The bulkhead parts suction (above) from exhaust (below) in one half of a fume extractor's base. It carries either a module of three blowers or a blanking plate. Two per machine, 600 a year.

Datum: top face z 0; x 0 on the machine's middle plane, y 0 at mid-width, mm.
- Centre beam: face x 1.21; 4.1 holes z −12.5, y ±90, ±270. Its side flanges reach x 16. Exhaust passes through it below z −24.
- End wall: face x 297; 4.1 holes z −12.5, y ±45, ±135, ±225, ±315.
- Side panels: inner faces y ±368.79; 4.1 holes z −12.5, x 32, 260.6.
- Module plate, 236×626, centred x 164, on a foam gasket. Twelve M5 screws from above: x 55 and 273 at y 0, ±152, ±304; x 164 at y ±304. Its blowers, 150 in diameter at y 0, ±200, hang below.

A blocked hose puts 12 kPa across it, pushing up. The module must lift out from above.

What matters here is a flat, tight seat that a blower module can leave upward. I use a tray of 1.9 mm DC01, laser cut, bent and powder coated.

The window is 200 × 590 mm. It passes the 150 mm blowers with 25 mm to spare on each side and 20 mm at each end, and leaves an 18 mm rim under the plate for the gasket.

Twelve 6.4 mm holes take pressed-in M5 nuts, so the screws are worked from above only. At 12 kPa the plate pulls up with 0.236 × 0.626 m × 12 kPa = 1.8 kN, or about 150 N a screw.

The flanges turn down, which keeps the top clear for the module and for sealant along the walls. They are 24 mm deep, so they end where the exhaust's passage through the beam begins. The side flanges start at x 16.25, just past the beam's own flanges.

CAD program (CadQuery, mm):

```python
"""Bulkhead. A window for one blower module; the two bulkheads take the six blowers of the largest version.

Drawn upside down, with its flanges toward +z: z 0 is the top face as fitted, and x 0 is the middle of the sheet,
149.1 from the machine's middle plane."""

import cadquery as cq

INCH = 25.4
SHEET = 1.21  # 18 gauge
HEAVY = 1.9  # 14 gauge, floors, blower plates and hooks
CUT_R = 8  # the corners of windows and cover plates
SEAM = 0.25  # gap at folded corners; the laps of base and lid are bedded in polyurethane sealant
FLANGE = 24
NARROW = 16  # flanges behind rivets that stand near an edge
RIVET_HOLE = 4.1
CLINCH_HOLE = {3: 4.2, 4: 5.4, 5: 6.4}
BASE_W = 740
SIDE_Y = BASE_W / 2
IN_Y = SIDE_Y - SHEET
RIVET_PITCH = 9 * INCH
BULKHEAD_RIVET_X, BULKHEAD_RIVET_Z = 32, 226.5
CROSS_RIVET_Y = (-270, -90, 90, 270)
TIGHT_RIVET_Y = range(-315, 316, 90)  # in the seams that hold the vacuum
BAY_X = 297  # walls between the air chambers and the end bays
BULKHEAD_Z = 239  # suction above, exhaust below
MODULE_X = 164
MODULE_WINDOW = (200, 590)
MODULE_SCREW_GRID = (109, 152, 3, 5)

BULKHEAD_X = (BAY_X + SHEET) / 2
LENGTH, WIDTH = BAY_X - SHEET, 2 * IN_Y
OUTER = 2 * HEAVY  # outside radius of the bends
FLAT_L, FLAT_W = LENGTH - 2 * OUTER, WIDTH - 2 * OUTER
CUT_BACK = NARROW - SHEET - 2 * HEAVY  # of the side flanges, at -x
RIVET_H = BULKHEAD_Z - BULKHEAD_RIVET_Z  # the bulkhead stands with its flanges down
WINDOW_X = MODULE_X - BULKHEAD_X


def channel(plane, span, width, height=FLANGE, t=HEAVY):
    """A sheet with two opposite flanges toward +z, by its outside sizes."""
    a, outer = span / 2, 2 * t
    return (
        cq.Workplane(plane)
        .moveTo(-a, height)
        .lineTo(-a, outer)
        .tangentArcPoint((outer, -outer))
        .lineTo(a - outer, 0)
        .tangentArcPoint((outer, outer))
        .lineTo(a, height)
        .lineTo(a - t, height)
        .lineTo(a - t, outer)
        .tangentArcPoint((-t, -t))
        .lineTo(-a + outer, t)
        .tangentArcPoint((-t, t))
        .lineTo(-a + t, height)
        .close()
        .extrude(width / 2, both=True)
    )


# The sheet and its four flanges
ends = channel("XZ", LENGTH, FLAT_W - 2 * SEAM)
sides = channel("YZ", WIDTH, FLAT_L - 2 * SEAM - CUT_BACK).translate((CUT_BACK / 2, 0, 0))
part = (
    cq.Workplane("XY")
    .box(FLAT_L, FLAT_W, HEAVY, centered=(True, True, False))
    .union(ends)
    .union(sides)
)

# The window, and the module's screws around it; the inner places of the grid fall in the window
window = (
    cq.Workplane("XY", origin=(WINDOW_X, 0, 0))
    .rect(*MODULE_WINDOW)
    .extrude(HEAVY)
    .edges("|Z")
    .fillet(CUT_R)
)
module_holes = (
    cq.Workplane("XY", origin=(WINDOW_X, 0, 0))
    .rarray(*MODULE_SCREW_GRID)
    .circle(CLINCH_HOLE[5] / 2)
    .extrude(HEAVY)
)
part = part.cut(window).cut(module_holes)

# Rivets in both side flanges
side_rivets = (
    cq.Workplane("XZ", origin=(0, 0, RIVET_H))
    .pushPoints([(BULKHEAD_RIVET_X + k * RIVET_PITCH - BULKHEAD_X, 0) for k in range(2)])
    .circle(RIVET_HOLE / 2)
    .extrude(SIDE_Y, both=True)
)

# Rivets in the end flanges: to the bay wall at +x, to the beam at -x
bay_rivets = (
    cq.Workplane("YZ", origin=(LENGTH / 2, 0, RIVET_H))
    .pushPoints([(y, 0) for y in TIGHT_RIVET_Y])
    .circle(RIVET_HOLE / 2)
    .extrude(NARROW / 2, both=True)
)
beam_rivets = (
    cq.Workplane("YZ", origin=(-LENGTH / 2, 0, RIVET_H))
    .pushPoints([(y, 0) for y in CROSS_RIVET_Y])
    .circle(RIVET_HOLE / 2)
    .extrude(NARROW / 2, both=True)
)

result = part.cut(side_rivets).cut(bay_rivets).cut(beam_rivets)
```
